A wheel's bearing housing bolts to a 2.5 mm sheet-steel wall that is too thin to hold its screws. This part reinforces the wall from inside.

Datum: axle centre, on the wall's inner face.

- The housing's 66 mm spigot passes through.
- Four M8 x 20 screws stand on a 76 mm square. 12 mm of each is used up before it reaches this part.
- The wall is flat from 54 mm below the axle to 79.5 mm above it, with bends beyond.
- Chain and wheel together put up to 300 N m on the joint about a vertical axis.
- The wall is coated once all welding on it is done.
- 240 a year.

The 300 N m pulls on two screws 76 mm from the other pair: 300 / 0.076 / 2 = 2.0 kN each. An 8 mm S235 plate gives M8 a thread as long as its diameter, uses the full 8 mm of screw that is left, and welds to the steel wall.

The plate is 133.5 mm high, so it fills the flat between the two bends and passes the moment to floor and flange instead of the middle of a thin panel. That puts its centre 12.75 mm above the axle. At 104 mm wide it leaves 14 mm from each screw's centre to the edge.

The outline and the 66.4 mm spigot hole are laser-cut, with 6 mm corner radii. The four threads are then drilled and tapped.

The part in build123d (millimetres):

```python
"""Doubler. Spans the wall from floor to flange at an axle, and carries the housing's four M8 threads."""

from build123d import *

M8 = 8
TYRE_D = 414
AXLE_Z = TYRE_D / 2
SHEET, BEND_R = 2.5, 2.5
CORNER_R = BEND_R + SHEET
DECK_Z = 296
CLEARANCE = 148
GASKET_GAP = 2
TOP_Z = DECK_Z - SHEET - GASKET_GAP
TUB_H = TOP_Z - CLEARANCE
PLATE_T = 8
DOUBLER_L, DOUBLER_H, PLATE_R = 104, TUB_H - 2 * CORNER_R, 6
DOUBLER_UP = CLEARANCE + TUB_H / 2 - AXLE_Z
FLANGE_SCREWS = 76
SPIGOT_HOLE = 66.4


def square_of(side):
    return [(x * side / 2, y * side / 2) for x in (-1, 1) for y in (-1, 1)]


with BuildPart() as doubler:
    with BuildSketch():
        with Locations((0, DOUBLER_UP)):
            RectangleRounded(DOUBLER_L, DOUBLER_H, PLATE_R)
        Circle(SPIGOT_HOLE / 2, mode=Mode.SUBTRACT)
    extrude(amount=PLATE_T)
    with Locations(*square_of(FLANGE_SCREWS)):
        Hole(M8 / 2)

result = doubler.part
```
